- Wheel on the end of a gripper's ball screw, turned by the motor's gear.
- Datum: outer face of the ball bearing beside it, distances outward along the shaft.
- Shaft: 3 mm, ending at 6.4 mm, with a flat 1 mm from its axis from 0.5 mm outward.
- Bearing: inner ring 4 mm outside. The outer ring and housing stand still.
- Driver: 27 teeth, module 0.4, 20 degrees, axis 16.2 mm away, teeth from 3.4 to 6.4 mm. Ratio 2:1; play 0.08 mm.
- A fixed screw head stands out to 2.7 mm, some 10 mm from the shaft's axis.
- Housing floor 11.5 mm from the axis; end cover at 6.8 mm.
- 0.072 Nm peak, 4,500 rpm, greased. 600 a year.

The 2:1 ratio gives 54 teeth, 22.4 mm over the tips, which clears the floor by 0.3 mm. The fixed screw head lies inside that radius, so the teeth have to sit beyond it. A hub carries them out to between 3.9 and 6.4 mm, which leaves 1.2 mm to the head and 0.4 to the cover.

At the bearing the hub steps down to a collar of 3.9 mm, 0.2 long. It touches only the inner ring, and the 8 mm hub stays clear of everything that stands still. An M2 set screw holds the wheel on the shaft's flat.

Tooth force is about 7 N, so 2.5 mm of width is plenty. The wheel is turned from 16MnCr5, hobbed and case hardened against wear.

The model, in build123d:

```python
"""Spur gear."""

import math
from build123d import *

PRESSURE_ANGLE = 20
SMALL_LEAD = 0.2
SHAFT_D = 3
GEAR_MODULE = 0.4
GEAR_TEETH = 54
GEAR_X = 16.3
GEAR_END_X = 22.7
GEAR_W = 2.5
HUB_D, HUB_FILLET, COLLAR_D, COLLAR_L, SET_IN = 8, 0.6, 3.9, 0.2, 1.8
GEAR_BACKLASH = 0.08  # the two shafts lie in two housings
MIN_Z = (Align.CENTER, Align.CENTER, Align.MIN)
MAX_Z = (Align.CENTER, Align.CENTER, Align.MAX)
REAR = (0, 90, 0)
UNDER = (180, 0, 0)


def bore(d, depth, lead=0):
    """A flat-bottomed hole at the current locations, with a lead-in."""
    Cylinder(d / 2, depth, align=MAX_Z, mode=Mode.SUBTRACT)
    if lead:
        Cone(d / 2, d / 2 + lead, lead, align=MAX_Z, mode=Mode.SUBTRACT)


def gear_outline(module, teeth, backlash):
    """Involute teeth; one stands on +x."""
    pitch_r = module * teeth / 2
    base_r, root_r, tip_r = pitch_r * math.cos(math.radians(PRESSURE_ANGLE)), pitch_r - 1.25 * module, pitch_r + module
    flank_r = max(base_r, root_r)
    involute = lambda r: math.tan(math.acos(min(base_r / r, 1))) - math.acos(min(base_r / r, 1))
    half = lambda r: (math.pi * module - backlash) / 4 / pitch_r + involute(pitch_r) - involute(r)
    at = lambda r, a: (r * math.cos(a), r * math.sin(a))
    step = 2 * math.pi / teeth
    with BuildSketch() as outline:
        with BuildLine():
            for a in (k * step for k in range(teeth)):
                for s in (-1, 1):
                    if root_r < flank_r:
                        Line(at(root_r, a + s * half(flank_r)), at(flank_r, a + s * half(flank_r)))
                    ThreePointArc(*(at(r, a + s * half(r)) for r in (flank_r, pitch_r, tip_r)))
                ThreePointArc(at(tip_r, a - half(tip_r)), at(tip_r, a), at(tip_r, a + half(tip_r)))
                ThreePointArc(at(root_r, a + half(flank_r)), at(root_r, a + step / 2), at(root_r, a + step - half(flank_r)))
        make_face()
    return outline.sketch


teeth = GEAR_TEETH
width = GEAR_W
length = GEAR_END_X - GEAR_X
collar = COLLAR_L

with BuildPart() as gear:
    extrude(Plane.XY.offset(length - width) * gear_outline(GEAR_MODULE, teeth, GEAR_BACKLASH), amount=width)
    with Locations((0, 0, collar)):
        Cylinder(HUB_D / 2, length - width - collar, align=MIN_Z)
    if collar:  # bears on an inner ring only
        Cylinder(COLLAR_D / 2, collar, align=MIN_Z)
    hub_edges = gear.edges().filter_by(GeomType.CIRCLE).filter_by(lambda e: math.isclose(e.radius, HUB_D / 2))
    fillet(hub_edges.sort_by(Axis.Z)[-1], HUB_FILLET)
    with Locations(Location((0, 0, 0), UNDER)):
        bore(SHAFT_D, length, SMALL_LEAD)
    with Locations(Location((HUB_D / 2, 0, SET_IN), REAR)):
        bore(2, HUB_D / 2)

result = gear.part
```
